A round mobile robot has a scanner's slot under its payload plate. This part is the slot's floor. Datum: robot centre; x left, y rearward, in mm.

- Rests on nine M5-tapped uprights, 15.9 in diameter, at (±150, −100), (0, −229), (±160.5, −160.5), (±150, 100) and (±55, 215); slim posts stand above the first two.
- Carries a pedestal at (0, 213): flange 60, four M4 threads on a 50 circle, in line with x and y. A switch body 18 square hangs down through it. With the payload centred, it presses with 230 N.
- A scanner head, 71.5 in diameter, spins through it at (0, −50). Its bracket hangs below from M3 screws at (±53.5, −25) and (±53.5, −75).
- Suspension screws at (±126, 0) are set from above, through holes closed by standard 50 mm plugs.
- The shell's trim begins at radius 249.5.
- Indoor use, in view; 200 a year.

The part is a flat floor with many holes, so I laser-cut it from 3.04 mm mild steel, tap it in a jig and powder coat it. No tool is needed.

The pedestal settles the thickness, as it stands between two uprights 110 apart: 230 × 110 / 4 = 6.3 N m. I count only a strip 72 mm wide, centred on the pedestal and ending at the rim. Less the bore and two screw holes, 33 mm of metal is left, at 124 MPa against a yield of 235.

The same thickness gives the scanner bracket's M3 screws six turns of thread, so they need no nuts on top, where they would show. The scanner's hole is 76, about 2 clear all round. The pedestal's bore is 30, which passes the switch body across its corners. Radius 249 leaves 0.5 to the trim.

The model, in build123d:

```python
"""Deck. The floor of the lidar slot."""

import math
from build123d import *

PLATE_T = 3.04  # steel plate of the frame
CLEAR = {3: 3.4, 4: 4.5, 5: 5.5}


def quad(x, y):
    return [(x, y), (-x, y), (-x, -y), (x, -y)]


def pair(x, y):
    return [(x, y), (-x, y)]


def shifted(points, x, y):
    return [(u + x, v + y) for u, v in points]


def polar(r, a):
    return (r * math.sin(math.radians(a)), -r * math.cos(math.radians(a)))


DRIVE_X = 126
DECK_R = 249
POSTS = pair(150, -100)
RIM_SCREWS = [polar(229, 0), *pair(*polar(227, 45))]  # the deck's screws that show under the top plate's edge
DECK_SCREWS = RIM_SCREWS + pair(150, 100) + pair(55, 215)
UPPER_UPRIGHTS = POSTS + DECK_SCREWS
DECK_CAP_HOLE = 50
STOP_Y = 213
PEDESTAL_BORE = 30
PEDESTAL_SCREWS = [polar(25, a) for a in range(0, 360, 90)]
LIDAR_D = 72
UPPER_LIDAR_Y = -50
LIDAR_BRACKET_SCREWS = quad(53.5, 25)
ON_FLOOR = (Align.CENTER, Align.CENTER, Align.MIN)
PEDESTAL_FIXINGS = shifted(PEDESTAL_SCREWS, 0, STOP_Y)
DECK_TAPS = {3: shifted(LIDAR_BRACKET_SCREWS, 0, UPPER_LIDAR_Y)}


def holes(points, d, z=0):
    """Plain holes right through, along z."""
    with Locations(*[(x, y, z) for x, y in points]):
        Hole(d / 2)


with BuildPart() as deck:
    Cylinder(DECK_R, PLATE_T, align=ON_FLOOR)
    holes([(0, UPPER_LIDAR_Y)], LIDAR_D + 4)
    holes(pair(DRIVE_X, 0), DECK_CAP_HOLE)
    holes([(0, STOP_Y)], PEDESTAL_BORE)
    holes(UPPER_UPRIGHTS, CLEAR[5])
    holes(PEDESTAL_FIXINGS, CLEAR[4])
    for size, points in DECK_TAPS.items():
        holes(points, size)

result = deck.part
```
